- Protects the gas valves of a grill from the radiant heat of the firebox's front wall. The valves have rubber seals good for about 200 °C.
- Datum: middle of the firebox rim's top; y to the rear, z up.
- Fire wall: front face at y = -196, lower edge at z = -230; above z = -18 it steps forward to y = -213. A flange runs on forward from there to y = -236, with its underside at z = -1.2.
- Screw points come down through that flange at x = ±80 and ±240, y = -228; they are 4.2 mm thick.
- Valve bodies end at y = -259, centred on x = ±152, z = -168; a nose with a 28 mm collar runs on from each to y = -220. The rubber seals lie lower, at y = -273, z = -203. From each valve, a burner neck with a 32 mm sleeve runs back to the fire; a screw on the sleeve reaches 21 mm to the right of centre.
- A 5 mm spark electrode, live, runs back 36 mm right of each valve's centre at z = -151.
- Side walls: x = ±313.8.
- 2,000 a year.

Radiant heat crosses air freely, so it takes a sheet to stop it. A single one hangs at y = -216, about 20 mm ahead of the fire wall, and shades the valves from most of it. It clears the wall's forward step by 3 mm.

The sheet is 1.2 mm stainless 304, laser-cut with one fold. Its 20 mm top flange lies under the firebox's flange and is spot-welded there. Four 5.5 mm holes let the screw points through.

It reaches down to z = -190, below the valves' centre line, so the burner necks and electrodes must pass through it. Two notches, 80 mm wide and 54 mm high, are open at the bottom. They are set 12 mm to the right of the valves because the electrode is on that side. The sleeve has 12 mm beside it, and the live electrode at least 12 mm all round, so the spark has no short way to the shield.

The shade has gaps. The notches lie straight behind the valves, and the sleeves fill only part of them. The rubber seals lie 13 mm below the sheet's lower edge, in view of the foot of the fire wall. That foot is below the flames and should be the wall's coolest part, but through the notches, beside the sleeves, the seals also face the wall up to about z = -113, which is at flame height. The seals' temperature must be measured on a first grill at full heat, against their 200 °C, before the shield is made in numbers.

The model, in OpenSCAD:

```openscad
// Heat shield.

$fn = 96;

SHEET = 1.2;
BOLT_HOLE = 5.5;
HANDS = [-1, 1]; // left, right
BOX_X = 315;
SHIELD_Y = -216;
SHIELD_BOTTOM = -190;
SHIELD_NOTCH = [80, 54];
DECK_BACK = -218;
KNOB_X = 152;
SPARK_X = 36;
DECK_SCREW_X = [80, 240];

INNER_BEND = SHEET;
OUTER_BEND = INNER_BEND + SHEET;
FLANGE_END = DECK_BACK - 18;
// centre of the bend
BEND_Y = SHIELD_Y - OUTER_BEND;
BEND_Z = -SHEET - OUTER_BEND;

eps = 0.01;

// points of an arc around the centre of the bend
function bend(r, from, to, steps = $fn / 4) = [
    for (i = [0 : steps])
        let (a = from + (to - from) * i / steps)
            [BEND_Y + r * cos(a), BEND_Z + r * sin(a)]
];

// bent sheet: upright shield with a flange under the deck
module shield() {
    rotate([90, 0, 90])
        linear_extrude(2 * (BOX_X - 8), center = true)
            polygon(concat(
                [[SHIELD_Y, SHIELD_BOTTOM]],
                bend(OUTER_BEND, 0, 90),
                [[FLANGE_END, -SHEET], [FLANGE_END, -2 * SHEET]],
                bend(INNER_BEND, 90, 0),
                [[SHIELD_Y - SHEET, SHIELD_BOTTOM]]
            ));
}

// room for the shutters and the electrodes
module notches() {
    for (h = HANDS)
        translate([h * KNOB_X + SPARK_X / 3, SHIELD_Y + eps, SHIELD_BOTTOM])
            rotate([90, 0, 0])
                linear_extrude(SHEET + 2 * eps)
                    offset(r = 10) offset(delta = -10)
                        square([SHIELD_NOTCH[0], 2 * SHIELD_NOTCH[1]], center = true);
}

module deck_holes() {
    for (h = HANDS, x = DECK_SCREW_X)
        translate([h * x, DECK_BACK - 10, -5 * SHEET])
            cylinder(h = 5 * SHEET, d = BOLT_HOLE);
}

difference() {
    shield();
    notches();
    deck_holes();
}
```
